A 100 W servo stands shaft down in a robot's outer arm and drives a timing belt below it. This part carries the motor on the cast frame and lets the belt be tensioned by 3 mm of travel along the arm.

From the motor's axis, with x along the arm, the frame has three pads of 12 mm with M4 threads, at (-14, -29), (14, -29) and (0, 29). The motor has a 40 mm square flange, 5 mm thick, a 30 mm pilot and four holes for M4 on a 46 mm circle, at 45°. Neighbours leave room from x = -24 to +27 and 41 mm to each side. The motor weighs 0.46 kg, and the belt pulls 112 N at peak. Quantity: 1,500 a year.

A flat plate does this job, so it is laser-cut from 5 mm mild steel and zinc plated. The motor's screws thread straight into it. In 5 mm of steel an M4 has seven turns, which is enough without nuts, and nuts could not be reached under the motor.

The outline is 44 x 72 mm. With 1.5 mm of travel to either side it needs 23.5 mm from the axis, inside the 24 that the neighbours leave. The three frame screws lie at y = ±29, clear of the 40 mm motor, so they can be loosened with the motor in place.

Their holes are slots, 4.5 mm wide with 3 mm between centres, along the belt. The pilot hole is 30.4 mm. A close fit would gain nothing, because the plate is moved to tension the belt anyway.

The model, in CadQuery:

```python
"""J4 motor plate."""

import cadquery as cq

CLEAR = {3: 3.4, 4: 4.5, 5: 5.5, 6: 6.6, 8: 9.0}

SERVO_100_PILOT = 30
SERVO_100_CIRCLE = 46
SERVO_100_SCREW = 4
J4_PLATE_T = 5
J4_PLATE = (44, 72)
TENSION = 3
J4_PLATE_SCREWS = [(-14, -29), (14, -29), (0, 29)]

plate = (
    cq.Workplane("XY")
    .box(*J4_PLATE, J4_PLATE_T, centered=(True, True, False))
    .edges("|Z")
    .fillet(5)
    .faces(">Z")
    .workplane(origin=(0, 0, J4_PLATE_T))
    .tag("top")
    .hole(SERVO_100_PILOT + 2 * 0.2)
)

# motor screws
plate = (
    plate.workplaneFromTagged("top")
    .polarArray(SERVO_100_CIRCLE / 2, 45, 360, 4)
    .hole(SERVO_100_SCREW)
)

# tension slots
plate = (
    plate.workplaneFromTagged("top")
    .pushPoints(J4_PLATE_SCREWS)
    .slot2D(TENSION + CLEAR[4], CLEAR[4])
    .cutThruAll()
)

result = plate
```
